Datum: the axis of a 12 mm carbon rail that carries a drone's seed hopper; z up.
- Job: hang the rail under the hub plate, whose underside is at z 43. Four hangers share two rails.
- M3 screws come down through the plate, 9 mm to each side of the rail, in line across it.
- The rail must be held fast in flight, yet slide out lengthwise in the field, with the hanger still in place.
- Load: 3.3 kg of hopper and seed on four hangers, at 3 g in a landing: 24 N each.
- Vibration, seed dust.
- 40 a year.

At 24 N strength is no issue; a firm grip on a thin carbon tube is. The hanger is a flat 6 mm piece of 6061-T6, whose flexing sides stand up to repeated clamping, and whose threads hold the plate's screws, better than plastic. Its whole outline, bore and window are milled flat. The edge holes follow in a jig.

- It is 28 mm wide at the plate, which puts 5 mm of metal outside each screw's axis.
- The bore is 12.1 mm, so the rail slides when released.
- A 2.2 mm slit runs from the foot through the bore into a half-round window above. The window's sides, 5.4 mm wide at the narrowest, flex and let the bore close evenly.
- One M3 bolt with a lock nut, across the 20 mm foot, 10 mm below the rail's axis, pinches it.
- The upper threads are 7.5 mm long, in holes 9 mm deep for the tap.

The model, in CadQuery:

```python
"""Rail hanger, lying flat: y is up from the rail's axis, and z runs along the rail from one face."""

import cadquery as cq

LEAD_IN = 0.3

M3, M3_CLEAR, M3_CORE, TAP_RUNOUT = 3, 3.4, 2.5, 1.5
HUB_Z = 391  # clearance under the frame
CLAMP_PLAY = 0.1
RAIL_Z = 348
RAIL_D = 12
HANGER_W = 28
HANGER_T = 6
HANGER_FOOT = 10
HANGER_SCREW_X = 9
HANGER_TOP, HANGER_BORE, HANGER_TAP_L = HUB_Z - RAIL_Z, RAIL_D + CLAMP_PLAY, 7.5
HANGER_WINDOW_R, HANGER_WINDOW_Z, HANGER_SLIT, HANGER_BOLT_Z, HANGER_END_Z = 9, 13, 2.2, -10, -15

side = [(HANGER_W / 2, HANGER_TOP), (HANGER_W / 2, 0), (HANGER_FOOT, -5), (HANGER_FOOT, HANGER_END_Z)]
outline = (
    cq.Workplane("XY")
    .polyline(side + [(-x, y) for x, y in side[::-1]])
    .close()
    .extrude(HANGER_T)
    .edges("|Z")
    .edges(cq.selectors.BoxSelector((-HANGER_W, -6, -1), (HANGER_W, 1, HANGER_T + 1)))
    .fillet(4)
    .edges("|Z")
    .edges("<Y")
    .chamfer(1.5)
)

arch = (
    cq.Workplane("XY")
    .moveTo(-HANGER_WINDOW_R, HANGER_WINDOW_Z)
    .threePointArc((0, HANGER_WINDOW_Z + HANGER_WINDOW_R), (HANGER_WINDOW_R, HANGER_WINDOW_Z))
    .close()
    .extrude(HANGER_T)
    .edges("|Z")
    .fillet(2.2)
)

# slit right up to the window, whose sides flex
slit = cq.Workplane("XY").box(
    HANGER_SLIT, HANGER_WINDOW_Z - HANGER_END_Z, HANGER_T, centered=(True, False, False)
).translate((0, HANGER_END_Z, 0))

bolt = (
    cq.Workplane("YZ")
    .center(HANGER_BOLT_Z, HANGER_T / 2)
    .circle(M3_CLEAR / 2)
    .extrude(HANGER_W, both=True)
)

screws = cq.Workplane("XZ", origin=(0, HANGER_TOP, HANGER_T / 2)).pushPoints(
    [(-HANGER_SCREW_X, 0), (HANGER_SCREW_X, 0)]
)
threads = screws.circle(M3 / 2).extrude(HANGER_TAP_L)
cores = screws.circle(M3_CORE / 2).extrude(HANGER_TAP_L + TAP_RUNOUT)

hanger = (
    outline.cut(arch)
    .faces(">Z")
    .workplane(origin=(0, 0, 0))
    .cskHole(HANGER_BORE, HANGER_BORE + 2 * LEAD_IN, 90)
    .cut(slit)
    .cut(bolt)
    .cut(threads)
    .cut(cores)
)

result = hanger
```
